This frame and fixed jaw of a wire gripper (400 a year) must stand 50 N across its tip; its datum is the cylinder axis at the mounting cap's front. The cap has an 8.1 mm keyway 12.5 mm off the axis, M3 screws 4.5 and 12.5 mm behind, and a hook ledge 16.5 mm behind; a moving jaw 7.94 mm high slides 8 mm off, and its 44.75° face presses with 63 N axially, touching first 50.5 mm ahead and 2.2 mm off. Two plates fit on 2 mm dowels at 12 and 24 mm and M2.5 screws at 6 and 30 mm, 11.75 mm off the axis, a lever turns on a 2 mm pin at 38.1 and 11.6 mm, held home by a 4 x 1.5 mm magnet at 13 mm, and a 2.4 mm air nipple enters the outer side at 33 mm, leaning back 45°, to blow the jaws clear.

The jaw must resist wear and bending, so the nose is milled from O1 tool steel; only the finger is hardened, then the working faces are ground. The rest stays soft for threads and pressed pins.

The bar is 8 mm thick and 7.5 mm wide. At the rear it steps down to a 4.5 mm tang with a hook 1.5 mm thick. At the front, the finger slants at 45°, 1.7 mm thick at the root and 1.4 mm at the tip. Without friction the jaw presses it with 63 × 1.41 = 89 N, 10.5 mm from the root, which gives about 260 MPa, or 410 with the knock. A relief of 1 mm radius there avoids a sharp corner.

Pin holes are reamed to 1.985 mm for a press fit. From the nipple's socket, 3.2 mm deep, 1 mm drillings lead to a shallow groove in the guide face, which blows along the finger and ends short of its root.

The part in FreeCAD (millimetres):

```python
"""Nose. The fixed jaw, and the frame of the whole finger."""

import FreeCAD as App
import Part
from FreeCAD import Vector
from math import cos, radians, sin, tan

BODY_D = 33
EDGE = 0.3                                  # edge breaks and lead-ins
CAP_L = 18.5
SMALL_THREAD = 2.5
HOOK_SLOT_DEPTH = 2
TANG_SEAT = 12.5
NOSE_THREAD = 3
NOSE_SCREWS_AT = (6, 14)
NOSE_T, NOSE_NEAR, NOSE_FAR = 8, -15.5, -8
HOOK_T = 1.5
HOOK_FACE = HOOK_SLOT_DEPTH - CAP_L
NOSE_REAR = HOOK_FACE - HOOK_T
SHOULDER_GAP = 0.2
JAW_ANGLE, JAW_X = 45, 52.7                 # the gripping faces' slant, and where their line crosses the axis
FINGER_TIP_Y, FINGER_W, FINGER_TIP_R = -1.8, 1.4, 0.6
HEEL_X, HEEL_R = 39.8, 2
THROAT_Y, THROAT_ANGLE, THROAT_R = -10.2, 35, 1   # the relief at the root of the finger
TAPER_FROM, TAPER_ANGLE = 42, 20            # the underside of both jaws rises to the tip
ROW_Y = (NOSE_NEAR + NOSE_FAR) / 2
COVER_SCREWS_X, DOWELS_X = (6, 30), (12, 24)
PIN_D = 2
PIN_SEAT_D = PIN_D - 0.015                  # reamed outside the hardened finger and kept free of nickel; dowels and pivot are pressed in
PIVOT = (38.1, -11.6)                       # amid the lever's two tabs, so that their own holes keep 1 mm of wall when the lever is quenched; the nose is soft here
MAGNET_X = 13
MAGNET_HOLE_D, MAGNET_SUNK = 4.1, 1.65      # it lies below the nose's side, where the lever cannot strike it
BARB_X, BARB_ANGLE, BARB_OUT = 33, 45, 6
BARB_SEAT_D, BARB_SEAT = 2.5, 3.2           # the socket that it is brazed into
JET_D, JET_KNEE = 1, 3.9
RISER_X, RISER_L = 35.4, 4.9                # a cross hole behind the pivot leads the air to the guide face
DUCT_W, DUCT_DEPTH, DUCT_END = 1.5, 0.8, 41.5   # a groove under the slide blows it along the finger, clear of the root
DRILL_POINT = 0.3                           # height of a drill's point over its diameter


def step(point, length, angle):
    """The point that lies so far from another, at that angle."""
    return (point[0] + length * cos(radians(angle)), point[1] + length * sin(radians(angle)))


def on_jaw(y):
    """The point of the finger's gripping face at y."""
    return (JAW_X + y / tan(radians(JAW_ANGLE)), y)


def prism(points, way):
    """The solid that a closed polygon sweeps along way."""
    return Part.Face(Part.makePolygon(points + points[:1])).extrude(way)


def blind_hole(d, depth, mouth, way):
    """The room of a drilled hole that runs from its mouth along way."""
    point = Part.makeCone(d / 2, 0, DRILL_POINT * d, mouth + way * depth, way)
    return Part.makeCylinder(d / 2, depth, mouth, way).fuse(point)


BARB_ENTRY = Vector(BARB_X, NOSE_NEAR, 0)
BARB_WAY = Vector(*step((0, 0), -1, BARB_ANGLE), 0)
FINGER_TIP = on_jaw(FINGER_TIP_Y)
THROAT = on_jaw(THROAT_Y)
# corners (x, y), or (x, y, radius) where rounded
NOSE_PLAN = [(NOSE_REAR, NOSE_NEAR), (HEEL_X, NOSE_NEAR, HEEL_R), (*step(FINGER_TIP, FINGER_W, JAW_ANGLE - 90), FINGER_TIP_R),
             (*FINGER_TIP, FINGER_TIP_R), (*THROAT, THROAT_R),
             (THROAT[0] - (NOSE_FAR - THROAT_Y) / tan(radians(THROAT_ANGLE)), NOSE_FAR), (NOSE_REAR, NOSE_FAR)]
TAPER_RUN = JAW_X - TAPER_FROM
TAPER_SIDE = [(TAPER_FROM, -NOSE_T / 2), (JAW_X, -NOSE_T / 2), (JAW_X, -NOSE_T / 2 + TAPER_RUN * tan(radians(TAPER_ANGLE)))]

nose = prism([Vector(corner[0], corner[1], -NOSE_T / 2) for corner in NOSE_PLAN], Vector(0, 0, NOSE_T))
for x, y, radius in (corner for corner in NOSE_PLAN if len(corner) == 3):
    nose = nose.makeFillet(radius, [e for e in nose.Edges if e.CenterOfMass.distanceToPoint(Vector(x, y, 0)) < 0.001])

top_edges = [e for e in nose.Edges if e.CenterOfMass.z > NOSE_T / 2 - 0.01]
nose = nose.makeChamfer(EDGE, top_edges)
rear_edge = [e for e in nose.Edges
             if e.CenterOfMass.x < NOSE_REAR + 0.01 and e.CenterOfMass.z < -NOSE_T / 2 + 0.01]
nose = nose.makeChamfer(EDGE, rear_edge)

nose = nose.cut(prism([Vector(x, BODY_D, z) for x, z in TAPER_SIDE], Vector(0, -2 * BODY_D, 0)))
nose = nose.cut(Part.makeBox(SHOULDER_GAP - HOOK_FACE, NOSE_T, 2 * NOSE_T,
                             Vector(HOOK_FACE, -TANG_SEAT - NOSE_T, -NOSE_T)))

for at in NOSE_SCREWS_AT:
    nose = nose.cut(Part.makeCylinder(NOSE_THREAD / 2, 2 * NOSE_T, Vector(at - CAP_L, ROW_Y - NOSE_T, 0), Vector(0, 1, 0)))
for x in COVER_SCREWS_X:
    nose = nose.cut(Part.makeCylinder(SMALL_THREAD / 2, 2 * NOSE_T, Vector(x, ROW_Y, -NOSE_T)))
sink_r = PIN_D / 2 + EDGE
for x, y in [(x, ROW_Y) for x in DOWELS_X] + [PIVOT]:
    nose = nose.cut(Part.makeCylinder(PIN_SEAT_D / 2, 2 * NOSE_T, Vector(x, y, -NOSE_T)))
    nose = nose.cut(Part.makeCone(0, sink_r, sink_r, Vector(x, y, NOSE_T / 2 - sink_r)))

nose = nose.cut(Part.makeCylinder(MAGNET_HOLE_D / 2, MAGNET_SUNK, Vector(MAGNET_X, NOSE_NEAR, 0), Vector(0, 1, 0)))

nose = nose.cut(Part.makeCylinder(BARB_SEAT_D / 2, BARB_OUT + BARB_SEAT, BARB_ENTRY + BARB_WAY * BARB_OUT, BARB_WAY * -1))
nose = nose.cut(blind_hole(JET_D, JET_KNEE, BARB_ENTRY, BARB_WAY * -1))
nose = nose.cut(blind_hole(JET_D, RISER_L, Vector(RISER_X, NOSE_FAR, 0), Vector(0, -1, 0)))

# the duct runs out through the relief before it reaches its end
duct_r = DUCT_W / 2
duct_start = Part.Arc(Vector(RISER_X, NOSE_FAR, duct_r), Vector(RISER_X - duct_r, NOSE_FAR, 0),
                      Vector(RISER_X, NOSE_FAR, -duct_r)).toShape()
duct_sides = Part.makePolygon([Vector(RISER_X, NOSE_FAR, -duct_r), Vector(DUCT_END, NOSE_FAR, -duct_r),
                               Vector(DUCT_END, NOSE_FAR, duct_r), Vector(RISER_X, NOSE_FAR, duct_r)])
duct = Part.Face(Part.Wire([duct_start] + duct_sides.Edges)).extrude(Vector(0, -DUCT_DEPTH, 0))
nose = nose.cut(duct)

result = nose.removeSplitter()
Part.show(result)
```
